The tension band of a V-band clamp carries three stiff segments inside it and ends in two pivots that a screw draws together with 4.3 kN. Angles run from the latch's centre line, with the ring closed round: the segments' crowns have a 79 mm outside radius, are centred at 66, 180 and 294 degrees, and each takes a spot weld 42 degrees either way from its middle, with a 5 mm electrode mark. Slack, each arm stands 5.5 degrees open at the gap beside the back segment, and the pivots lie 33.5 mm either side of the centre line and 87.4 mm along it from the ring's centre. Both pivots are 12 mm across and 21 mm long and must turn; a 10.2 mm stem leaves the middle of one, a 6.5 mm shank the other. It works in damp and oil mist at up to 100 C, and 20,000 are needed a year.

The band must bend easily between the segments, yet pass 4.3 kN round two pivots. I use quarter-hard 304 strip, 21 × 1 mm, slotted in a die, rolled and spot welded; it needs no coating.

Each end folds back into a loop of 12.4 mm inside diameter, which gives the pivot 0.4 mm of play. Slots of 11.5 and 8.5 mm clear the stem and the shank. The narrower straps are 4.75 mm each, and two sides of the loop share the load. Once the pull has drawn the reverse bend straight, they run about 16 and 51 degrees off its line, so each side carries 4300 / (cos 16° + cos 51°) = 2700 N. That makes 2700 / (2 × 4.75) = 285, so about 300 MPa, against 515 at yield.

A reverse bend of 3 mm radius lays the tab on the band, where four spots hold it, at 32.5 and 40 degrees and 11 mm apart. The segment's end weld, at 24 degrees, would fall under the tab. Each slot therefore runs on to a round end there, as a window for the electrode. The slot starts 1 mm round the loop, so whole strip lies on the crown.

The model, in CadQuery:

```python
"""Band."""

import cadquery as cq
from math import atan2, copysign, cos, degrees, radians, sin, sqrt, tan

BAND_R, BAND_W, BAND_T = 80, 21, 1  # outside radius, width, thickness
SPRUNG = 5.5  # slack, the band runs straight across the gaps between the segments, and each arm stands open by this angle
LOOP_D = 12.4  # inside a loop
LOOP_FROM, LEAD = 15.5, 2  # the angle at which the band leaves the ring, and the straight from there to the loop
KNEE_R, KNEE_AT = 3, 22.5  # the reverse bend that lays a tab on the band; the first 0.6 kN draw it straight, which takes 3 turns
TAB_TO, TAB_CLIP, TAB_GAP = 43, 2, 0.05
STEM_SLOT_W, SHANK_SLOT_W = 11.5, 8.5  # both run on into the tab, as a window for the electrode
SLOT_FROM = 1  # up to this far round a loop the strip is whole, and lies flat on the segment's crown
TAB_WELDS, TAB_WELD_PITCH = (32.5, 40), 11  # four spots a tab
SPOT_D, SPOT_RIM_D, SPOT_DEPTH = 3.5, 5, 0.15  # an electrode's dent, and the rim that it raises
SEGMENT_PITCH = 114
SEGMENT_WELD = 42  # one spot this far each way from a segment's middle


def polar(radius, angle):
    """A vector at an angle that runs clockwise from +y."""
    return cq.Vector(radius * sin(radians(angle)), radius * cos(radians(angle)), 0)


def radial(radius, angle, z=0):
    """A place that faces out of the ring, with its x across the band."""
    return cq.Location(cq.Plane(polar(radius, angle) + cq.Vector(0, 0, z), (0, 0, 1), polar(1, angle)))


SIDES = (1, 0, -1)  # the stem's arm, the back, the shank's arm
SEGMENTS = {side: 180 - side * SEGMENT_PITCH for side in SIDES}
SLOT_W, SLOT_TO = {1: STEM_SLOT_W, -1: SHANK_SLOT_W}, SEGMENTS[1] - SEGMENT_WELD
RING_MID, LOOP_MID, KNEE_MID = BAND_R - BAND_T / 2, (LOOP_D + BAND_T) / 2, KNEE_R + BAND_T / 2
BACK_ARC, ARM_ARC = SEGMENT_PITCH - SPRUNG, 180 - (SEGMENT_PITCH + SPRUNG) / 2 - LOOP_FROM
FLAT = 2 * RING_MID * tan(radians(SPRUNG / 2))
GAP = {side: polar(RING_MID / cos(radians(SPRUNG / 2)), 180 - side * SEGMENT_PITCH / 2) for side in SIDES}
ARM = {
    side: cq.Location(GAP[side]) * cq.Location((0, 0, 0), (0, 0, 1), -side * SPRUNG) * cq.Location(GAP[side] * -1)
    for side in SIDES
}  # from the round ring to the slack one
TAB_MID = RING_MID + BAND_T + TAB_GAP
LEAD_WAY = polar(1, LOOP_FROM - 90)
LOOP_START = polar(RING_MID, LOOP_FROM) + LEAD_WAY * LEAD
LOOP = LOOP_START + polar(LOOP_MID, LOOP_FROM)  # centre of the stem's loop
TO_KNEE = polar(TAB_MID + KNEE_MID, KNEE_AT) - LOOP
LEG = sqrt(TO_KNEE.Length**2 - (LOOP_MID + KNEE_MID) ** 2)
LEG_HEADING = degrees(atan2(TO_KNEE.x, TO_KNEE.y) + atan2(LOOP_MID + KNEE_MID, LEG))
LOOP_WRAP, KNEE_TURN = LEG_HEADING - (LOOP_FROM - 90), LEG_HEADING - (KNEE_AT + 90)


def bent_strip(at, heading, runs, thickness, width):
    """A strip along its middle line: each run is (radius, clockwise turn), or (length, 0) where it is straight."""
    stations = [(at, heading)]  # the ends and the middles of the runs
    for size, turn in runs:
        for part in (0.5, 1):
            if turn:
                inward = copysign(90, turn)
                centre = at + polar(size, heading + inward)
                way = heading + part * turn
                stations.append((centre - polar(size, way + inward), way))
            else:
                stations.append((at + polar(part * size, heading), heading))
        at, heading = stations[-1]
    right = [p + polar(thickness / 2, way + 90) for p, way in stations]
    left = [p - polar(thickness / 2, way + 90) for p, way in stations]
    turns = [turn for _, turn in runs]

    def draw(outline, turns, middles, ends):
        for turn, middle, end in zip(turns, middles, ends):
            if turn:
                outline = outline.threePointArc((middle.x, middle.y), (end.x, end.y))
            else:
                outline = outline.lineTo(end.x, end.y)
        return outline

    outline = cq.Workplane("XY", origin=(0, 0, -width / 2)).moveTo(right[0].x, right[0].y)
    outline = draw(outline, turns, right[1::2], right[2::2]).lineTo(left[-1].x, left[-1].y)
    return draw(outline, turns[::-1], left[-2::-2], left[-3::-2]).close().extrude(width)


def curled_hole(d, mid_r):
    """A round hole that is pierced flat, and flares outward when the strip is curled about z; it faces +x."""
    rim = [polar(d / 2, angle) for angle in range(0, 360, 30)]
    sections = [
        cq.Workplane("YZ", origin=(x, 0, 0))
        .spline([(x * tan(p.x / mid_r), p.y) for p in rim], periodic=True, makeWire=True)
        .val()
        for x in (mid_r / 2, mid_r + 1)
    ]
    return cq.Solid.makeLoft(sections)


def band_half(slot_w):
    """Half of the band, from the back of the ring: a slot parts its loop and what follows into two straps, up to the tab."""
    slot_start = degrees((SLOT_FROM + slot_w / 2) / LOOP_MID)
    slot_heading = LOOP_FROM - 90 + slot_start
    round_end = curled_hole(slot_w, LOOP_MID).moved(
        cq.Location(LOOP) * cq.Location((0, 0, 0), (0, 0, 1), -90 - LOOP_FROM - slot_start)
    )
    leg, knee = (LEG, 0), (KNEE_MID, -KNEE_TURN)
    slot = bent_strip(
        LOOP - polar(LOOP_MID, slot_heading + 90),
        slot_heading,
        [(LOOP_MID, LOOP_WRAP - slot_start), leg, knee, (TAB_MID, SLOT_TO - KNEE_AT)],
        2 * BAND_T,
        slot_w,
    )
    window = cq.Workplane("XY").pushPoints([radial(TAB_MID, SLOT_TO)]).cylinder(2 * BAND_T, slot_w / 2)
    end = (
        bent_strip(
            LOOP_START,
            LOOP_FROM - 90,
            [(LOOP_MID, LOOP_WRAP), leg, knee, (TAB_MID, TAB_TO - KNEE_AT)],
            BAND_T,
            BAND_W,
        )
        .faces(cq.selectors.NearestToPointSelector(polar(TAB_MID, TAB_TO).toTuple()))
        .edges("not |Z")
        .chamfer(TAB_CLIP)
        .cut(slot)
        .cut(round_end)
        .cut(window)
    )
    half = bent_strip(
        polar(RING_MID, 180),
        90,
        [(RING_MID, -BACK_ARC / 2), (FLAT, 0), (RING_MID, -ARM_ARC), (LEAD, 0)],
        BAND_T,
        BAND_W,
    )
    return half.union(cq.Workplane(obj=end.val().moved(ARM[1])))


def discs(places, d, height):
    return cq.Workplane("XY").pushPoints(places).cylinder(height, d / 2)


strip = band_half(SLOT_W[1]).union(band_half(SLOT_W[-1]).mirror("YZ"))
nuggets = [
    ARM[side] * radial(BAND_R, side * angle, z * TAB_WELD_PITCH / 2)
    for side in SLOT_W
    for angle in TAB_WELDS
    for z in (-1, 1)
]
crown_spots = [ARM[side] * radial(BAND_R, SEGMENTS[side] + way * SEGMENT_WELD) for side in SIDES for way in (-1, 1)]
spots = crown_spots + [spot * cq.Location((0, 0, BAND_T + TAB_GAP)) for spot in nuggets]
band = (
    strip.union(discs(nuggets, SPOT_RIM_D, BAND_T))
    .union(discs(spots, SPOT_RIM_D, 2 * SPOT_DEPTH))
    .cut(discs(spots, SPOT_D, 2 * SPOT_DEPTH))
)

result = band
```
